Fifty times a year we need the left half of a pavement robot's outer body, bonded to its right half in the vertical mid-plane, and to a 30 mm wide strip inside the front and the rear seam (250 to 470 up), and exposed to sun, rain and knocks. Heights are from the floor and lengths from the robot's middle: it surrounds a deck of 616 x 482 mm at 244 and ends under a ring of 642 x 504 at 501 in front and 506 behind, while wheels 222 mm across, centred 224 to front and rear at a height of 111, rise by 12. It shows (both lamps measured as seen from the left, though they wrap round the corners) an oval lamp of 36 x 62 with a 43 x 15 bar (286 and 268 ahead, 454 up), a tail lamp of 37 x 54 (287 behind, 460 up), a 20 mm sensor in front (106 left, 300 up), and at the rear an 18 mm camera (35 left, 459 up) and a 50 mm recess (63 left, 400 up); a 12 mm lock sits in the front seam at 446.

A large, thin, curved shell at this volume is a thermoforming job: one cheap tool, with every opening routed afterwards. ASA keeps its strength in sunlight, and paint gives the colour.

The body is widest at a height of 425 mm, about 650 × 510, and narrows above and below. Formed in one piece it would lock on its tool, so it is split in the middle of the front and the back. The half stops 0.09 mm short of the mid-plane for the glue.

The wall is 3 mm. Arches of 128 mm radius leave 17 mm round the tyre and about 5 when the wheel is fully up. They run out through the ends, so the lower edge is at 239 mm there and at 112 between the wheels. The top edge steps from 501 to 506 mm just behind the middle. The lock's hole is cut half in each shell.

The part in CadQuery (millimetres):

```python
"""Left tub half."""

import math
import cadquery as cq

WHEEL_X = 224
TYRE_R = 111
CLAW_Z = 466
PLAN_A, PLAN_B, SIDE_R, END_R, CORNER_R = 321, 252, 1800, 900, 160
TUB_ROWS = [(96, 283, 244), (170, 301, 248), (240, 313, 251), (335, 323, 254), (425, 325, 255), (522, 320, 251)]
WALL, SILL_Z, ARCH_R, GLUE_LINE = 3, 112, 128, 0.18
TUB_TOP_FRONT, TUB_TOP_REAR, TUB_STEP_X = 501, 506, (12, 20)
RELEASE_Z = CLAW_Z - 20
BARREL_HOLE = 12.2
EYE_X = -286
EYE_Z = 454
EYE_SIZE = (36, 62)
BAR_X, BAR_SIZE = -268, (43, 15)
TAIL_X = 287
TAIL_Z = 460
TAIL_SIZE = (37, 54, 13)
SONAR_Y, SONAR_Z, SONAR_D = 106, 300, 20
CUP_Y = 63
CUP_D = 50
CUP_Z = 400
REAR_CAMERA_Y = 35
REAR_CAMERA_Z = 459
REAR_CAMERA_HOLE = 18.5
UP = cq.Vector(0, 0, 1)


def corner_centre(a=PLAN_A, b=PLAN_B):
    """The centre of the corner arc that touches both the side arc and the end arc."""
    side, end = cq.Vector(0, b - SIDE_R, 0), cq.Vector(a - END_R, 0, 0)
    r1, r2, d, way = SIDE_R - CORNER_R, END_R - CORNER_R, (end - side).Length, (end - side).normalized()
    along = (r1**2 - r2**2 + d**2) / (2 * d)
    return side + way * along + cq.Vector(way.y, -way.x, 0) * math.sqrt(r1**2 - along**2)


def plan(inset=0, z=0, a=PLAN_A, b=PLAN_B):
    """The body's outline from above."""
    c, r = corner_centre(a, b), CORNER_R - inset
    u = (c - cq.Vector(a - END_R, 0, 0)).normalized()
    v = (c - cq.Vector(0, b - SIDE_R, 0)).normalized()
    e, m, s = c + u * r, c + (u + v).normalized() * r, c + v * r
    half = [(e.x, -e.y), (a - inset, 0), (e.x, e.y), (m.x, m.y), (s.x, s.y), (0, b - inset), (-s.x, s.y), (-m.x, m.y)]
    points = [cq.Vector(k * x, k * y, z) for k in (1, -1) for x, y in half]
    return cq.Wire.assembleEdges(
        [cq.Edge.makeThreePointArc(points[i], points[i + 1], points[(i + 2) % 16]) for i in range(0, 16, 2)]
    )


def tub_body(inset=0):
    return cq.Solid.makeLoft([plan(inset, *row) for row in TUB_ROWS])


TUB = tub_body()


def on_skin(start, way):
    """The plane on the tub's outside where a ray from within meets it."""
    start, way = cq.Vector(*start), cq.Vector(*way)
    ray = cq.Edge.makeLine(start, start + way * 400).intersect(TUB)
    point = max((v.Center() for v in ray.Vertices()), key=lambda p: p.dot(way))
    face = TUB.facesIntersectedByLine(start, way, direction="AlongAxis")[0]
    normal = face.normalAt(point)
    return cq.Plane(origin=point, xDir=UP.cross(normal), normal=normal)


def drill(d, depth, place):
    """A cutter for a hole through the skin, centred on its place."""
    return cq.Workplane(place).workplane(offset=-depth / 2).circle(d / 2).extrude(depth)


RELEASE = on_skin((0, 0, RELEASE_Z), (-1, 0, 0))
SONAR = on_skin((0, -SONAR_Y, SONAR_Z), (-1, 0, 0))
CUP = on_skin((0, -CUP_Y, CUP_Z), (1, 0, 0))
REAR_CAMERA = on_skin((0, -REAR_CAMERA_Y, REAR_CAMERA_Z), (1, 0, 0))

tail_outline = cq.Sketch().rect(TAIL_SIZE[0], TAIL_SIZE[1]).vertices().fillet(TAIL_SIZE[2])

view = (
    cq.Sketch()
    .polygon([
        (-340, SILL_Z), (340, SILL_Z), (340, TUB_TOP_REAR), (TUB_STEP_X[1], TUB_TOP_REAR),
        (TUB_STEP_X[0], TUB_TOP_FRONT), (-340, TUB_TOP_FRONT), (-340, SILL_Z),
    ])
    .push([(-WHEEL_X - ARCH_R, TYRE_R), (WHEEL_X + ARCH_R, TYRE_R)])
    .slot(2 * ARCH_R, 2 * ARCH_R, mode="s")
    .push([(EYE_X, EYE_Z)])
    .ellipse(EYE_SIZE[0] / 2, EYE_SIZE[1] / 2, mode="s")
    .push([(BAR_X, EYE_Z)])
    .slot(BAR_SIZE[0] - BAR_SIZE[1], BAR_SIZE[1], mode="s")
    .push([(TAIL_X, TAIL_Z)])
    .face(tail_outline, mode="s")
    .reset()
)

# The halves meet in the middle of the front and the back
result = (
    cq.Workplane("XZ")
    .workplane(offset=GLUE_LINE / 2)
    .placeSketch(view)
    .extrude(300)
    .intersect(cq.Workplane(obj=TUB))
    .cut(cq.Workplane(obj=tub_body(WALL)))
    .cut(drill(SONAR_D, 10, SONAR))
    .cut(drill(REAR_CAMERA_HOLE, 10, REAR_CAMERA))
    .cut(drill(BARREL_HOLE, 10, RELEASE))
    .cut(drill(CUP_D, 10, CUP))
)
```
